The steering knuckle of an articulated concrete screed turns 30° each way on a fixed upright pin of 39.94 mm. The knuckle is a steel block 100 mm high with a 48 mm bore right through, and one bush enters it from each end. Above and below it stand two steel frame plates, 109 mm apart, against which the knuckle must also bear endwise, with about 1 mm of play for welding scatter. Each bush sees up to 67 kN across the pin, from steering, from the weight hung across the joint and from a rolling torque of 2,900 N m, and up to 3 kN along it. Grease comes in at mid-height through an 8 mm hole. Cement water is always about. Yearly need: 240.

Slow swinging under high load, with grease and dirt, calls for a plain bearing. Phosphor bronze takes it: over 40 × 45 mm, 67 kN make 37 MPa.

The length of 45 mm leaves 10 mm between the two bushes, where the grease hole opens. A flange 4 mm thick and 70 mm across makes the thrust face. Two flanges on the 100 mm block give 108 mm between plates 109 apart, which is the play asked for, and 3 kN on the flange is only 1.2 MPa.

The outside is turned to 48.06 mm for a press fit. Pressing closes the bore by about 0.04 mm, so it is turned to 40.04 and ends with 0.06 mm of play on the pin. Outside and bore are cut in one chucking, which keeps them concentric; the bush is then parted off and faced. A chamfer leads it into the block.

CAD program (CadQuery, mm):

```python
"""King bush."""

import cadquery as cq

KING_PIN_D = 40
TIGHT = 0.06
CLOSE_IN = 0.04
KING_BUSH = (48, 45, 70)
BUSH_FLANGE = 4


def turned(*profile):
    """A solid of revolution about z through the points (diameter, z)."""
    return (
        cq.Workplane("XZ")
        .polyline([(d / 2, z) for d, z in profile])
        .close()
        .revolve(360, (0, 0), (0, 1))
    )


def bush(bore, seat, length, flange=0, mouth=0.5):
    """A bronze bush. The part in the block runs up from the block's end face at z = 0; a flange lies below that."""
    bore, d, low = bore + CLOSE_IN, seat + TIGHT, -BUSH_FLANGE if flange else 0
    start = [(flange, low), (flange, 0), (d, 0)] if flange else [(d - 1, 0), (d, 1)]
    return turned(
        (bore + 2 * mouth, low),
        *start,
        (d, length - 1),
        (d - 1, length),
        (bore + 1, length),
        (bore, length - 0.5),
        (bore, low + mouth),
    )


result = bush(KING_PIN_D, *KING_BUSH)
```
